- Lies between a quadcopter's flat underside and the battery strapped beneath it. It stops the battery sliding and keeps it off the screw heads.
- Datum: centre of the underside, x fore and aft.
- Battery: up to 300 g and 75 mm long. The craft lands on it.
- Screw heads, 5.7 mm across and 1.65 mm high, at (±32, 0), (0, ±24) and (±15.25, ±15.25). Those at (±32, 0) must stay reachable.
- The strap comes through slots whose inner edges are at y = ±13.5 mm, for x within ±11.5 mm.
- Beyond the body, from x = ±22 mm, the underside narrows to a bar along x, 9.4 mm wide at x = 32 and 8.3 mm at x = 42.
- Outdoors, with dirt and damp.
- 300 a year.

A flat piece of rubber does both jobs, so I cut it by laser from 3 mm self-adhesive sheet. There is no tool to pay for at 300 a year.

The thickness comes from the heads: 3 mm less 1.65 mm leaves the battery 1.35 mm clear of them before the rubber gives. The length of 84 mm supports the whole 75 mm pack.

The middle part is 42 x 24 mm. Its edge at y = 12 mm stays inside the strap's slots and passes the four heads at 15.25 mm with 0.4 mm to spare. Toward nose and tail the pad narrows to 9.6 mm and follows the bar. At the ends it overhangs the bar by about 0.6 mm a side, which I accept because the pad needs that width round its holes.

Those two holes, 6.2 mm, let a key reach the screws at x = ±32 with the pad in place. They leave 1.7 mm of rubber on each side.

CAD program (build123d, mm):

```python
"""Grip pad. Self-adhesive rubber under the body and along the bar fore and aft, with a hole round each screw head at x = ±32.

z = 0 is the face toward the battery; the craft's underside is at z = 3.
"""

from build123d import *

POST_X, POST_Y = 32, 24  # screws at (±32, 0) and (0, ±24)
PAD_L, PAD_W, PAD_T = 84, 24, 3  # longer than the battery, which it holds off the screw heads
PAD_BODY_L, PAD_TAIL_W, PAD_HOLE = 42, 9.6, 6.2
POSTS = [(-POST_X, 0), (0, -POST_Y), (POST_X, 0), (0, POST_Y)]


def outline(corners):
    """A polygon through corners (x, y, radius), each rounded by its radius."""
    area = sum(a[0] * b[1] - b[0] * a[1] for a, b in zip(corners, corners[1:] + corners[:1]))
    with BuildSketch() as sketch:
        Polygon(*[c[:2] for c in (corners if area > 0 else corners[::-1])], align=None)
        for x, y, radius in corners:
            if radius:
                fillet(sketch.vertices().sort_by_distance((x, y, 0))[0], radius)
    return sketch.sketch


quarter = [(PAD_BODY_L / 2, PAD_W / 2, 2), (PAD_BODY_L / 2, PAD_TAIL_W / 2, 2), (PAD_L / 2, PAD_TAIL_W / 2, 2)]
half = quarter + [(x, -y, r) for x, y, r in quarter[::-1]]
with BuildPart() as pad:
    extrude(outline(half + [(-x, -y, r) for x, y, r in half]), amount=PAD_T, dir=(0, 0, 1))
    with Locations(*POSTS[0::2]):
        Hole(PAD_HOLE / 2)

result = pad.part
```
